- Free-rolling wheel for a light toy that is pushed along smooth floors by its propellers.
- Datum: the middle of a fixed steel pin, 1.5 mm in diameter, 5 mm above the floor.
- Fork: PP cheeks on both sides, 2.8 mm apart at the foot and closing to about 2.65 mm at 5 mm above the pin.
- One of the three forks stands under a floor with an opening 8.8 mm long and 2.8 mm wide, from 3.25 to 4 mm above the pin.
- Load: normally less than half of the craft's weight; at worst all of it, 0.5 N, plus landing shocks.
- No grease, no drive, no brake. It should roll easily, as only about 0.4 N of push is available.
- 600,000 a year.

The pin's height fixes the diameter at 10 mm. PP runs on the steel pin without a bush: with a friction coefficient of 0.3 at the bore's radius of 0.85 mm, the drag is 0.3 x 0.85/5 = 5.1% of the load, or 0.026 N for the whole craft. The bore is 1.7 mm, which leaves 0.2 mm of play.

The hub is 2.4 mm wide and the rim 2.2 mm. If the wheel shifts sideways, the hub touches the fork first, at a small radius where it brakes least. The rim's edges are rounded by 0.6 mm.

Between hub and rim the web is only 0.8 mm thick, which saves weight and cooling time. Both sides are the same, so the wheel can go in either way round, and the mould parts on the middle plane.

The model, in FreeCAD:

```python
"""Wheel, drawn lying flat: the pin's axis is z, and the pin's middle is the origin."""

import FreeCAD as App
import Part
from FreeCAD import Vector

WHEEL_D = 10
WHEEL_W = 2.4
AXLE_D = 1.5


def turned(profile):
    """A profile (r, z) revolved about the z axis."""
    points = [Vector(x, 0, z) for x, z in profile]
    face = Part.Face(Part.makePolygon([*points, points[0]]))
    return face.revolve(Vector(0, 0, 0), Vector(0, 0, 1), 360)


r, w, bore = WHEEL_D / 2, WHEEL_W / 2, AXLE_D / 2 + 0.1
half = [(bore, w), (1.7, w), (1.9, 0.4), (r - 1.2, 0.4), (r - 1, w - 0.1), (r, w - 0.1)]
wheel = turned([*half, *((p[0], -p[1]) for p in reversed(half))])

# the two outer rims of the tread
rims = [e for e in wheel.Edges if isinstance(e.Curve, Part.Circle) and abs(e.Curve.Radius - r) < 1e-6]
wheel = wheel.makeFillet(0.6, rims)

result = wheel
Part.show(result)
```
